This is the rear cross member of a tracked robot base. It joins the two side frames and carries both track drives and the control box.

Heights are from the ground, x from the sprocket axis. The side frames offer flat plates, 860 mm apart face to face, free from x 90 to 200 and from 135 to 180 mm high but for two 6 mm pin holes, which go through plate and frame at x 98, 153 mm high, and at x 195, 163 mm high. The member's middle lies at x 127 and its top at 168 mm, where the control box's brackets stand. The drives' cradle plates will be cut to sit astride it. Keep at least 120 mm of ground clearance.

At peak torque each track pulls 2,245 N on its sprocket, 73 mm outboard of the side plate. That twists each end of the member with about 300 N m, and bends it with 134 N m vertically and 94 N m horizontally. Wet and muddy; 200 a year.

Twisting is the main load, so the section must be closed. I take S355 rectangular hollow section, 60 × 30 × 3 mm, sawn square to 860 mm and welded between the side plates.

The wall's middle line encloses about 1,520 mm², so 300 N m makes 300,000 / (2 × 1,520 × 3) = 33 MPa of shear. The two bending moments add about 30 and 14 MPa at a corner. Together that is roughly 70 MPa, low enough for years of starts and reversals.

Laid flat, the section gives the brackets and cradles a 60 mm wide seat. With its top at 168 mm, its underside is at 138 mm, 18 mm above the limit. It also lands within the outline of the side plates, with room beside it for the welds. But its wall nearest the sprocket, x 97 to 100, stands across the pin hole at x 98, and with the hole there nearly 6 mm of the weld has no plate behind it. I therefore ask the side frames' designer to move that hole to x 107, 145 mm high, in plate and frame alike, before they are cut. There it opens wholly into the tube, clear of the walls and welds, and vents and drains it. There are no holes or end cuts, so the part is a single saw length.

The part in build123d (millimetres):

```python
"""Drive tube, drawn along z from one end at z = 0, about its own middle line: its width lies along x, its height along y."""

from build123d import *

TRACK_Y = 503
BEAM_W = 136
PLATE = 5  # thickness of the side plates
TUBE_W = 60
TUBE_WALL = 3
TUBE_R = 6
DRIVE_TUBE_H = 30
BEAM_SPAN = 2 * TRACK_Y - BEAM_W
EAR_SPAN = BEAM_SPAN - 2 * PLATE
width = TUBE_W
height = DRIVE_TUBE_H
wall = TUBE_WALL
radius = TUBE_R
length = EAR_SPAN

with BuildPart() as tube:
    with BuildSketch():
        RectangleRounded(width, height, radius)
        RectangleRounded(width - 2 * wall, height - 2 * wall, radius - wall, mode=Mode.SUBTRACT)
    extrude(amount=length)

result = tube.part
```
